At each corner of a warehouse robot a green status lamp shines through the body's end panel, and this part closes its opening. The panel is 3 mm thick, with an outer radius of about 741 mm about a vertical axis, and leans back 1.5°. The opening is 109.6 x 26.6 mm with 4.3 mm corners. Behind it a collar offers a ledge 3 mm below the panel's outer surface; the collar's own opening is 105.8 x 22.8 mm there, and narrows to 105.4 x 22.4 mm at its back. LEDs sit on a board about 12 mm behind the ledge. The surface should run on smoothly from the panel and survive knocks from carts and boots. 800 pieces a year.

Knocks and light together point to polycarbonate, moulded in green so that no paint can wear off. At 800 a year a small mould pays.

At its back the lens is 109 x 26 mm with 4 mm corners, which leaves a gap of 0.3 mm all round. Front and back follow the panel's curve and lean, 3 mm apart, so the front lies flush when the back rests on the ledge. There it overlaps the collar by 1.6 mm on every side, enough for a line of adhesive.

The gate must not mark the visible face or stand on the glued rim. It sits on a 4 mm pad at the back, 48 mm from the middle, which projects freely into the collar's opening. The pad's wall leans 4°, so that it draws from the mould's back half. A straight rim might scuff as it leaves the mould's front half, so the lens's own rim leans 1°, narrowing toward the front; over its 3 mm that widens the gap there by 0.05 mm, to about 0.35 mm.

CAD program (FreeCAD, mm):

```python
"""Lamp lens. x runs along the panel, y up and z outward; the origin lies on the panel's vertical axis, 102 mm below the lamp's middle."""

import math
import FreeCAD as App
import Part
from FreeCAD import Vector


def tan(a):
    return math.tan(math.radians(a))


NOSE_R = 742
HEM = 71
CREASE = 153
DRAFT = 1.5
WALL = 3
LAMP_W, LAMP_H, LAMP_Y, LAMP_R, POD_BACK = 109, 26, 102, 4, 726
LENS_GATE, LENS_GATE_D = (48, LAMP_Y, 735), 4  # a pad on the lens's back, free in the collar's opening
SHUT_OFF = 4
MOULD_DRAFT = 1  # of the lens's rim, which narrows toward the front


def rounded(dx, dy, radius, about=(0, 0, 0)):
    corners = []
    for n, (i, j) in enumerate([(1, 1), (-1, 1), (-1, -1), (1, -1)]):
        centre = Vector(*about) + Vector(i * (dx / 2 - radius), j * (dy / 2 - radius), 0)
        angles = [math.radians(90 * n + a) for a in (0, 45, 90)]
        corners.append([centre + Vector(radius * math.cos(a), radius * math.sin(a), 0) for a in angles])
    edges = []
    for n, corner in enumerate(corners):
        edges.append(Part.Arc(*corner).toShape())
        edges.append(Part.LineSegment(corner[2], corners[(n + 1) % 4][0]).toShape())
    return Part.Wire(edges)


def lamp(more=0.0, z=0.0):
    return rounded(LAMP_W + 2 * more, LAMP_H + 2 * more, LAMP_R + more, (0, LAMP_Y, z))


def behind_lens(t):
    """All that lies t or more under the panel's outer surface, in to its axis."""
    points = [
        Vector(0, 0, 0),
        Vector(NOSE_R - t + HEM * tan(DRAFT), 0, 0),
        Vector(NOSE_R - t - (CREASE - HEM) * tan(DRAFT), CREASE, 0),
        Vector(0, CREASE, 0),
    ]
    profile = Part.Face(Part.makePolygon(points + points[:1]))
    return profile.revolve(Vector(0, 0, 0), Vector(0, 1, 0), 360)


outer, inner = behind_lens(0), behind_lens(WALL)
pad = Part.makeCone(LENS_GATE_D / 2, LENS_GATE_D / 2 + WALL * tan(SHUT_OFF), WALL, Vector(*LENS_GATE))

# the 0.2 is used up where the lens's back begins
lens = Part.makeLoft([lamp(0.2, POD_BACK), lamp(0.2 - 20 * tan(MOULD_DRAFT), POD_BACK + 20)], True, True)
lens = lens.common(outer)
lens = lens.cut(inner)
lens = lens.fuse(pad).removeSplitter()

result = lens
Part.show(result)
```
